- Holds a dispensing valve's metering cartridge in line with its motor. The cartridge is changed from the right front, the motor staying put.
- Datum: auger axis (x right, y back); heights from the cartridge collar's lower face.
- Cartridge: 16 diameter to 8.5, 11.97 to 17, 15 to 18.5, 14.5 to 24.5; auger tip 26.7. A 5.95 mm feed tube leaves forwards at height 4.5; its 7 mm flange lies at y −7.5 to −8.5.
- Motor flange: underside at 37, pilot 11.97 × 2.5; M2.5 threads on a 19 circle at 60°, 180° and 300° from x, screwed from below.
- Door, right front, 26.8 tall: hinge axis x 11, y 11.8, its pin held above the door only, by an end of 4.53 diameter × 9 pressed into the body; M4 thumbscrew along x at y −9.5, height 13.5.
- Carrier behind, at y 23: M3 at x ±6.5, heights 5 and 31; 3 mm dowels at x −6.5, heights 11 and 24.
- Loads: thumbscrew 250 N, hinge 300 N, cartridge 95 N upwards.
- 600 a year.

Everything depends on cartridge and motor sharing an axis after each change. One reamed 12 mm bore runs through roof and seat, so a single cut pilots both.

The body is milled from 6061 block. The right front is cut away up to height 27, leaving a half-round seat and a 10 mm roof. The cartridge slides out sideways under the roof, with 0.3 mm over the auger's tip.

The seat is a land from 8.5 to 16.9, inside the cartridge's 8.5 mm waist. The collar below it takes the 95 N lift and the rim above stops a drop, with 0.1 mm of play. Wider pockets of 19 and 15.6 mm clear collar and rim; the lower one also clears the feed tube's flange, which reaches 9.2 mm from the axis.

A near half-round groove holds the feed tube and keeps the cartridge from turning. The split face stands 0.3 mm left of the axis, so the door can squeeze the cartridge before it meets the body. The hinge pin's hole runs through the roof's full 10 mm; the pin's end fills 9 mm of it, its only support.

The part in FreeCAD (millimetres):

```python
"""Valve body."""

import math
import FreeCAD as App
import Part
from FreeCAD import Vector

PRESS = 0.02
LEAD_IN = 0.3  # chamfer on pilots and seats
PITCH = {2: 0.4, 2.5: 0.45, 3: 0.5, 4: 0.7}
CLEAR = {2: 2.4, 2.5: 2.9, 3: 3.4, 4: 4.5}
COUNTERBORE = {2: 4.2, 2.5: 5, 3: 6, 4: 7.7}
DOWEL_D = 3
DOWEL_DEPTH = 6
BODY_H = 37
BODY_W = 32
BODY_FRONT, BODY_BACK, BODY_R, BODY_CHAMFER = -16.5, 23, 8, 1.5
CHIN_Y, CHIN_H, BROW_H, CHIN_R = -11.5, 7.5, 22.5, 6  # the front slopes back between brow and chin
ROOF_H, RECESS_BACK, DOOR_GAP, DOOR_PLAY = 27, 17, 0.6, 0.2
RECESS_R = 5.5
SEAT_D = 12  # one bore pilots cartridge and motor flange
POCKET_D, NEST_D, END_PLAY = 19, 15.6, 0.1  # rooms under and over the seat, which lies between the cartridge's collar and rim
FEED_H = 4.5
HINGE_R = 5
HINGE = (BODY_W / 2 - HINGE_R, RECESS_BACK - DOOR_PLAY - HINGE_R)
PIN_END_D = 4.5
THUMB_Y = -9.5
THUMB_H = 13.5
THUMB_M = 4
THUMB_TAP = 7.8
FLANGE_BOLTS = [(9.5 * math.cos(math.radians(a)), 9.5 * math.sin(math.radians(a))) for a in (60, 180, 300)]
FLANGE_BOLT_H = 30.5
CARRIER_BOLTS = [(x, h) for x in (-6.5, 6.5) for h in (5, 31)]  # x, height
CARRIER_PINS = [(-6.5, 11), (-6.5, 24)]
CARRIER_TAP = 7.2
COLLAR_L = 8.5
WAIST_L = 8.5
FEED_D = 6


# Each place is a point on the face and the direction into the piece.
def on_top(z, places):
    return [(Vector(x, y, z), Vector(0, 0, -1)) for x, y in places]


def on_underside(z, places):
    return [(Vector(x, y, z), Vector(0, 0, 1)) for x, y in places]


def on_front(y, places):
    return [(Vector(x, y, z), Vector(0, 1, 0)) for x, z in places]


def on_back(y, places):
    return [(Vector(x, y, z), Vector(0, -1, 0)) for x, z in places]


def on_right(x, places):
    return [(Vector(x, y, z), Vector(-1, 0, 0)) for y, z in places]


def holes(piece, faces, d, depth, mouth=0):
    """Holes into the piece, with a lead-in chamfer if mouth is given."""
    for point, inward in faces:
        piece = piece.cut(Part.makeCylinder(d / 2, depth, point, inward))
        if mouth:
            piece = piece.cut(Part.makeCone(d / 2 + mouth, d / 2, mouth, point, inward))
    return piece


def core_depth(m, depth):
    """How deep the tap drill goes for a blind thread."""
    return depth + 2 * PITCH[m]


def tapped(piece, faces, m, depth):
    piece = holes(piece, faces, m, depth)
    return holes(piece, faces, m - PITCH[m], core_depth(m, depth))


def pilot_drill(d):
    return round(d - 0.2, 1)


def dowel_holes(piece, faces, d, depth):
    """Reamed to depth; the pilot drill goes a little further."""
    piece = holes(piece, faces, d, depth, LEAD_IN)
    return holes(piece, faces, pilot_drill(d), depth + 0.6)


def edges_at(shape, *centres):
    """The edges whose middles lie at the given points."""
    return [e for e in shape.Edges if any(e.CenterOfMass.isEqual(c, 1e-3) for c in centres)]


def body_block():
    block = Part.makeBox(BODY_W, BODY_BACK - BODY_FRONT, BODY_H, Vector(-BODY_W / 2, BODY_FRONT, 0))
    corners = [Vector(x, BODY_FRONT, BODY_H / 2) for x in (-BODY_W / 2, BODY_W / 2)]
    block = block.makeFillet(BODY_R, edges_at(block, *corners))
    return block.makeChamfer(BODY_CHAMFER, [e for e in block.Edges if e.CenterOfMass.z > BODY_H - 1e-3])


def chin_cut():
    """What the slope takes off the front of body and door."""
    side = [(CHIN_Y, -1), (CHIN_Y, CHIN_H), (BODY_FRONT, BROW_H), (BODY_FRONT - 2, BROW_H), (BODY_FRONT - 2, -1)]
    outline = Part.makePolygon([Vector(-BODY_W, y, z) for y, z in side + side[:1]])
    cut = Part.Face(outline).extrude(Vector(2 * BODY_W, 0, 0))
    return cut.makeFillet(CHIN_R, edges_at(cut, Vector(0, CHIN_Y, CHIN_H)))


def recess_cut():
    cut = Part.makeBox(BODY_W, 2 * BODY_W, ROOF_H, Vector(-DOOR_GAP / 2, RECESS_BACK - 2 * BODY_W, 0))
    return cut.makeFillet(RECESS_R, edges_at(cut, Vector(-DOOR_GAP / 2, RECESS_BACK, ROOF_H / 2)))


body = body_block().cut(chin_cut()).cut(recess_cut())
body = holes(body, on_top(BODY_H, [(0, 0)]), SEAT_D, BODY_H, LEAD_IN)
body = holes(body, on_underside(0, [(0, 0)]), POCKET_D, COLLAR_L)
body = holes(body, on_top(ROOF_H, [(0, 0)]), NEST_D, ROOF_H - COLLAR_L - WAIST_L + END_PLAY)
body = holes(body, on_front(BODY_FRONT, [(0, FEED_H)]), FEED_D, -BODY_FRONT)
body = holes(body, on_top(BODY_H, FLANGE_BOLTS), CLEAR[2.5], BODY_H)
body = holes(body, on_underside(0, FLANGE_BOLTS), COUNTERBORE[2.5], FLANGE_BOLT_H)
body = holes(body, on_top(BODY_H, [HINGE]), PIN_END_D, BODY_H)
body = tapped(body, on_right(-DOOR_GAP / 2, [(THUMB_Y, THUMB_H)]), THUMB_M, THUMB_TAP)
body = tapped(body, on_back(BODY_BACK, CARRIER_BOLTS), 3, CARRIER_TAP)
body = dowel_holes(body, on_back(BODY_BACK, CARRIER_PINS), DOWEL_D - PRESS, DOWEL_DEPTH)

result = body.removeSplitter()
Part.show(result)
```
